Behind the seal of a 10 mm pump piston with a 5 mm stroke we need a chamber in which rinse liquid washes off salt and traces of sodium hydroxide. It stands on a flat block, the datum, within a 48.8 mm hole in a plate 3 mm thick; a collar 29.96 mm across and 3 mm high centres it and carries a diaphragm 29.6 mm across and 1 mm thick, to be squeezed to 0.8 mm, whose fold is 22 mm across and bulges forward. The pump head's flat face lies at 19 mm, with a 16 mm bore to be centred and a piston seal in it that starts at 21.5 mm, wipes the piston with its lip at 25.2 mm and pushes back with 613 N; two M4 screws pass 18 mm to either side, M5 check valves with 4.5 mm threads enter from below and above at 10 mm, and we make 2,400 a year.

Liquid here is at low pressure and only mildly corrosive, so acetal will do, and it turns cleanly from rod. The body is 48 mm across and 19 mm long.

A 30 mm counterbore, 3.8 mm deep, fits over the collar and squeezes the diaphragm by 0.2 mm. The 24 mm chamber clears the fold by 1 mm all round, then narrows in a cone towards the piston. Rinse comes in below and leaves at the top, so air goes out with it.

A nose 15.96 mm across stands 2.5 mm into the head's bore. It centres the head and backs the seal, which presses on it with 613 / 117 = 5.2 MPa. Its 10.3 mm bore leaves only 0.15 mm beside the piston for the seal to creep into. This narrow part is only 0.5 mm long: behind it the bore is 12 mm across up to 20.15 mm, then closes at 45 degrees to 10.3 mm at 21 mm. So the chamber ends 4.2 mm behind the seal's lip, which is less than the stroke: salt on the piston comes out to 20.2 mm, and its last 0.8 mm enters the rinse. The other 4.2 mm stays in the seal and the narrow part, where it meets the rinse that the piston carries forward to the lip at each stroke. A chamber that ended at 18.5 mm would miss the salt by 1.7 mm, and a square step at 20.5 mm would catch only 0.3 mm of it. The ledge that backs the seal's inner edge overhangs by 0.85 mm and is 1.35 mm thick at its root, where 5.2 MPa bends it with about 6 MPa, which acetal bears easily. A face groove 1.2 mm deep holds an 18 x 1.5 mm O-ring against the head.

The part in CadQuery (millimetres):

```python
"""Rinse housing."""

import cadquery as cq

PISTON = 10
PILOT_D = 30
PILOT_H = 3
HEAD_SCREWS = [(-18, 0), (18, 0)]
RINSE, RINSE_PORT_Z, RINSE_SPOT, RINSE_GROOVE, SQUEEZED = (48, 19), 10, (9, 0.5), (19.5, 2, 1.2), 0.8
SEAL = (16, 6.5)
BACKING = 2.5
POINT = 0.3  # a drill's point is 0.3 of its diameter long


def drilled(d, depth, top=0):
    """A blind hole down from top, as (diameter, z) steps."""
    return [(d, top), (d, -depth), (0, -depth - POINT * d)]


def tapped(d, pitch, thread, depth, top=0):
    return [(d, top), (d, -thread), *drilled(d - pitch, depth, -thread)]


RINSE_BODY = [(RINSE[0], 0), RINSE, (SEAL[0] - 0.04, RINSE[1]), (SEAL[0] - 0.04, RINSE[1] + BACKING)]
RINSE_BORE = [(PILOT_D, 0), (PILOT_D, PILOT_H + SQUEEZED), (24, PILOT_H + SQUEEZED), (24, 11.5), (PISTON + 2, 17.6), (PISTON + 2, 20.15), (PISTON + 0.3, 21), (PISTON + 0.3, RINSE[1] + BACKING)]  # the chamber ends 0.5 short of the seal and 4.2 short of its lip, less than a stroke


def turned(steps):
    """Revolves (diameter, z) steps about z."""
    points = [(0, steps[0][1]), *[(d / 2, z) for d, z in steps if d], (0, steps[-1][1])]
    return cq.Workplane("XZ").polyline(points).close().revolve(360, (0, 0, 0), (0, 1, 0))


RINSE_THREAD = tapped(5, 0.8, 6, 8)

circle, w, depth = RINSE_GROOVE
port_r = RINSE[0] / 2 - RINSE_SPOT[1]

screw_holes = cq.Workplane("XY").pushPoints(HEAD_SCREWS).circle(4.5 / 2).extrude(RINSE[1])
groove = (
    cq.Workplane("XY")
    .workplane(offset=RINSE[1] - depth)
    .circle((circle + w) / 2)
    .circle((circle - w) / 2)
    .extrude(depth)
)

# spot face and tapped hole, facing -y
port = (
    turned([(RINSE_SPOT[0], 1), (RINSE_SPOT[0], 0), *RINSE_THREAD])
    .rotate((0, 0, 0), (1, 0, 0), 90)
    .translate((0, -port_r, RINSE_PORT_Z))
)
# one drilling joins both ports to the bore
cross_hole = cq.Workplane("XZ", origin=(0, 0, RINSE_PORT_Z)).circle(1).extrude(port_r, both=True)

result = (
    turned(RINSE_BODY)
    .cut(turned(RINSE_BORE))
    .cut(screw_holes)
    .cut(groove)
    .cut(port)
    .cut(port.mirror("XZ"))
    .cut(cross_hole)
)
```
